Each side of a line robot carries an electronics box that faces outward and is opened in service. Its lid must keep an even pressure on the gasket.

- Rim of the box: 206 x 104, corners R5.
- M4 button screws, from the middle: (±96, ±45), (±35, ±45), (±96, 0).
- At each screw the lid rests on a metal pad 1.2 above the rim. The gasket, squeezed there by 0.3, pushes back with about 1.2 N/mm.
- Ice, rain and knocks at landing. IP55.
- 200 a year.

An even squeeze depends on stiffness over the widest gap between screws, which is 70. A strip of the lid 15 wide and 3 thick bows by 1.2 × 70⁴ / (384 × 70 000 × 33.75) = 0.03 mm there. That is a tenth of the gasket's squeeze. Sheet of 1 mm would bow 0.86 if the push stayed the same. The gasket has only 0.3 to give, so it would lose most of its squeeze there and leak.

At 3 mm the lid can stay flat, without ribs or a folded rim. It has the rim's own outline, 206 x 104 with corners of 5, so no edge stands out to catch ice. The ten 4.5 holes give the screws some play for the box's own tolerances.

Flat 5052 sheet is laser-cut and anodised, with no forming step.

The model, in build123d:

```python
"""Box lid."""

from build123d import *

LID_T = 3
BOX = (206, 104, 29)
BOX_INSET = 7
BOX_LID_PITCH = 70
CLEARANCE = {2.5: 2.9, 3: 3.4, 4: 4.5, 5: 5.5, 6: 6.6, 12: 13.5}
SIDES = (-1, 1)


def grid(wide, high):
    return [(i * wide / 2, j * high / 2) for i in SIDES for j in SIDES]


BOX_LID_HOLES = [*grid(BOX[0] - 2 * BOX_INSET, BOX[1] - 2 * BOX_INSET), *grid(BOX_LID_PITCH, BOX[1] - 2 * BOX_INSET), *((side * (BOX[0] / 2 - BOX_INSET), 0) for side in SIDES)]


def outline(*corners):
    """A face through corners (u, v) or (u, v, r): r rounds the corner, a negative r chamfers it."""
    face = Face(Wire.make_polygon([c[:2] for c in corners]))
    face = face if face.normal_at().Z > 0 else Face(Wire.make_polygon([c[:2] for c in corners[::-1]]))
    for u, v, *size in corners:
        if size and size[0]:
            corner = [face.vertices().sort_by_distance((u, v, 0))[0]]
            face = face.fillet_2d(size[0], corner) if size[0] > 0 else face.chamfer_2d(-size[0], -size[0], corner)
    return face


def span(u0, u1, v0, v1, r=0):
    return outline((u0, v0, r), (u1, v0, r), (u1, v1, r), (u0, v1, r))


def box_rim():
    return span(-BOX[0] / 2, BOX[0] / 2, -BOX[1] / 2, BOX[1] / 2, 5)


rim = box_rim()
holes = BOX_LID_HOLES
d = CLEARANCE[4]
thickness = LID_T
opening = None

with BuildPart() as plate:
    with BuildSketch():
        add(rim)
        if opening:
            add(opening, mode=Mode.SUBTRACT)
        with Locations(*holes):
            Circle(d / 2, mode=Mode.SUBTRACT)
    extrude(amount=thickness)

result = plate.part
```
